Rations are measured by counting part turns of a feed screw that delivers about 135 g a turn at up to 50 rpm. An inductive sensor does the counting, and this part gives it something to see.

- One count must stand for 20 g or less.
- Shaft: 20 mm, plain. The part must be adjustable along it and turn with it.
- Sensor: M8, pointing at the shaft's axis, with its face 51.5 mm from it. It wants a gap of about 1.5 mm, and metal and gaps both wider than its 8 mm face.
- Room along the shaft: 10.7 mm, between a bearing's inner ring and a coupling.
- Dry, dusty housing; 50 a year.

At 135 g a turn, 20 g a count asks for at least seven teeth. I take eight, which makes 17 g. At 50 rpm that is under 7 counts a second, easy for the sensor.

An inductive sensor sees steel best, so the wheel is laser-cut from 8 mm S235 plate and zinc plated. It leaves 2.7 mm of the room for setting.

The rim is 100 mm across, which gives the 1.5 mm gap. Eight slots, 13 mm wide and 24 mm deep, leave teeth of about 26 mm at the rim. Both are wider than the sensor's face.

The bore is 20.3 mm, to slide on easily. An M5 set screw fixes the wheel. Its thread starts at the bottom of one slot, where only 16 mm of metal lies over the shaft and a key can reach in. The screw pushes the wheel 0.15 mm off centre, so the gap varies by that much each way.

The model, in FreeCAD:

```python
"""Main pulse wheel."""

import FreeCAD as App
import Part
from FreeCAD import Vector

UP = Vector(0, 0, 1)
BACK = Vector(0, 1, 0)
MAIN_H = 140
MAIN_SHAFT = 20
SIDE_SHAFT = 12
PULSE_T = 8
PULSE_RIM_H = 90
PULSE_ROOT = {MAIN_SHAFT: 26, SIDE_SHAFT: 17}


def pulse_wheel(shaft, rim, teeth):
    """It sits on the screw's own shaft, so a broken shear pin or key stops the count."""
    root = PULSE_ROOT[shaft]
    bottom = Vector(0, 0, -PULSE_T / 2)
    wheel = Part.makeCylinder(rim, PULSE_T, bottom)

    gap = Part.makeBox(rim, 13, PULSE_T, Vector(root, -13 / 2, -PULSE_T / 2))
    upright = [e for e in gap.Edges if abs(e.BoundBox.ZLength - PULSE_T) < 0.01]
    gap = gap.makeFillet(3, upright)
    cutters = [gap.rotated(Vector(0, 0, 0), UP, i * 360 / teeth) for i in range(teeth)]

    cutters.append(Part.makeCylinder(shaft / 2 + 0.15, PULSE_T, bottom))
    cutters.append(Part.makeCylinder(5 / 2, rim, Vector(0, 0, 0), BACK))  # set screw
    for cutter in cutters:
        wheel = wheel.cut(cutter)
    return wheel.removeSplitter()


def make_main_pulse_wheel():
    return pulse_wheel(MAIN_SHAFT, MAIN_H - PULSE_RIM_H, 8)


result = make_main_pulse_wheel()
Part.show(result)
```
